- Last wheel of a delivery robot's drive; it turns the differential.
- Datum: the differential's mounting face, square to its axis. The gear lies on the side where a 60 mm spigot stands out.
- Mounting face: 88 mm across, with six M6 threads on a 74 mm circle.
- Driving pinion: 14 teeth, module 1.5, 20 degrees, profile shift +0.3, on a parallel axis 69 mm away. Its teeth reach from 2 mm behind the datum to 17 mm in front.
- Housing: a round cavity of 122 mm, its end wall 22 mm in front of the datum.
- Torque: 62 N m continuous, 102 N m peak, both ways, at up to 108 rpm.
- Packed with grease for life.
- 100 a year.

The centre distance settles the teeth: 2 x 69 / 1.5 - 14 = 78. A shift of -0.3 balances the pinion's +0.3, so the distance stays standard. The tip circle is 119.1 mm and clears the 122 mm cavity.

The ring is 15 mm wide. M6 cap heads stand 6 mm above it, which makes 21 mm and leaves 1 mm to the end wall. The pinion overlaps the teeth by 2 mm at each side, so small axial errors do not shorten the contact.

At peak the tooth force is 102 / 0.0585 = 1.74 kN, about 190 MPa at the tooth root. The flanks need hardness for life in grease, hence 16MnCr5, case-hardened 0.5 mm deep.

The blank is turned, drilled with six 6.6 mm holes and hobbed. The 60.02 mm bore is ground after hardening, because it centres the gear on the spigot; the screws only clamp.

The model, in CadQuery:

```python
"""Ring gear. Its axis is z; the differential's mounting face, the datum, lies at z = -4, and the gear runs from there to z = -19."""

import math
import cadquery as cq


def ring(radius, count, start=0):
    return [(radius * math.cos(a), radius * math.sin(a)) for a in (math.radians(start + 360 * k / count) for k in range(count))]


WHEEL_2 = 78
MODULE_2 = 1.5
SHIFT = 0.3
BACKLASH = 0.08
RING_SCREWS = ring(37, 6)
RING_FACE = (-19, -4)


def gear(module, teeth, shift, face):
    """Involute spur teeth of 20 degrees, the first on +x; they stand a little over the blank that they are cut from."""
    pressure, pitch = math.radians(20), module * teeth / 2
    base, tip, root = pitch * math.cos(pressure), pitch + module * (1.1 + shift), pitch - module * (1.25 - shift)
    thick = (math.pi / 2 + 2 * shift * math.tan(pressure) - BACKLASH / module) / teeth + math.tan(pressure) - pressure

    def flank(radius, tooth, side, foot=0):
        roll = math.acos(min(base / radius, 1))
        angle = 2 * math.pi * tooth / teeth + side * (thick - math.tan(roll) + roll + foot / radius)
        return radius * math.cos(angle), radius * math.sin(angle)

    low, foot = max(base, root + 0.4 * module), 0.2 * module
    middle = (low + tip) / 2
    profile = cq.Workplane("XY", origin=(0, 0, face[0])).moveTo(*flank(root, 0, -1, foot))
    for k in range(teeth):
        if k > 0:
            profile = profile.lineTo(*flank(root, k, -1, foot))
        profile = (
            profile.lineTo(*flank(low, k, -1))
            .threePointArc(flank(middle, k, -1), flank(tip, k, -1))
            .lineTo(*flank(tip, k, 1))
            .threePointArc(flank(middle, k, 1), flank(low, k, 1))
            .lineTo(*flank(root, k, 1, foot))
        )
    return profile.close().extrude(face[1] - face[0])


def tip(module, teeth, shift):
    return module * (teeth + 2 + 2 * shift)


wheel = (
    cq.Workplane("XY", origin=(0, 0, RING_FACE[0]))
    .circle(tip(MODULE_2, WHEEL_2, -SHIFT) / 2)
    .circle(60.02 / 2)
    .extrude(RING_FACE[1] - RING_FACE[0])
    .edges("%CIRCLE")
    .chamfer(0.3)
    .pushPoints(RING_SCREWS)
    .circle(6.6 / 2)
    .cutBlind(15)
    .intersect(gear(MODULE_2, WHEEL_2, -SHIFT, RING_FACE))
)

result = wheel
```
